This is the fixed outer guide that hangs under a rail trolley and lets a blower be set higher or lower. A 35 mm square mast slides up inside it. The mast's head carries a guide 100 long; a second guide, 50 long, stays at your part's lower end and needs one locating peg on each of two opposite sides. Both guides want at least 2.5 mm of plastic a side. Travel is 500, with 3 of overrun at each end, and the two guides must still be 2 apart at the lower overrun. An 8 mm locking pin crosses both tubes; at the lowest setting its hole in the mast is 80 below the mast's head. The top is fixed to a plate of at most 110 × 66. Load: 50 kg hanging, plus 60 N sideways 1.5 m below the top. Damp greenhouse, 40 a year.

Stock 45 × 45 × 2 tube in stainless 304 has a 41 mm bore, which leaves 3 mm a side round the mast for plastic and play. It needs only sawing and drilling.

The length is a sum: 50 for the lower guide, 3 + 2 below the upper one, 100 for that guide, 500 of travel and 3 of overrun make 658 mm.

At the lowest setting the mast's head is 155 above the lower end, so the pin hole goes at 75. It is 8.2 mm, through two opposite walls. If the pin takes all 490 N, it bears on 2 × 8 × 2 mm, 15 MPa. The lower guide's pegs get 14 mm holes in the other two walls, 25 from the end.

Sideways load gives 60 N × 1.5 m = 90 N m at the top. With a section modulus of 4.5 cm³ that is 20 MPa.

CAD program (CadQuery, mm):

```python
"""Hanger."""

import cadquery as cq

TUBE_WALL, TUBE_CORNER = 2, 4
PIN_HOLE = 8.2
MAST_PITCH = 100
MAST_PIN_Z = 515
MAST_HOLES = 7
HEIGHT_PIN_Z = MAST_PIN_Z + (MAST_HOLES - 1) * MAST_PITCH
HANGER, HANGER_LOW, LIFT, OVERRUN, STOP_LEAD = 45, 1040, 500, 3, 2  # the last is the gap left between the two guides at the lower overrun
BUSH_L = 50
BUSH_PEG = 14
SLIDER_L = 100
SLIDER_Z = HANGER_LOW + BUSH_L + OVERRUN + STOP_LEAD
MAST_TOP = SLIDER_Z + SLIDER_L
HANGER_TOP = MAST_TOP + LIFT + OVERRUN


def pierce(d, plane, origin, depth=6):
    """Hole through the walls that lie within depth of the origin."""
    return cq.Workplane(plane, origin=origin).circle(d / 2).extrude(depth, both=True)


def tube(w, h, length):
    """Length of stock rectangular tube."""
    outer = cq.Workplane("XY").rect(w, h).extrude(length).edges("|Z").fillet(TUBE_CORNER)
    bore = (
        cq.Workplane("XY")
        .rect(w - 2 * TUBE_WALL, h - 2 * TUBE_WALL)
        .extrude(length)
        .edges("|Z")
        .fillet(TUBE_CORNER - TUBE_WALL)
    )
    return outer.cut(bore)


hanger = (
    tube(HANGER, HANGER, HANGER_TOP - HANGER_LOW)
    .cut(pierce(PIN_HOLE, "XZ", (0, 0, HEIGHT_PIN_Z - HANGER_LOW), HANGER))
    .cut(pierce(BUSH_PEG, "YZ", (0, 0, BUSH_L / 2), HANGER))
)

result = hanger
```
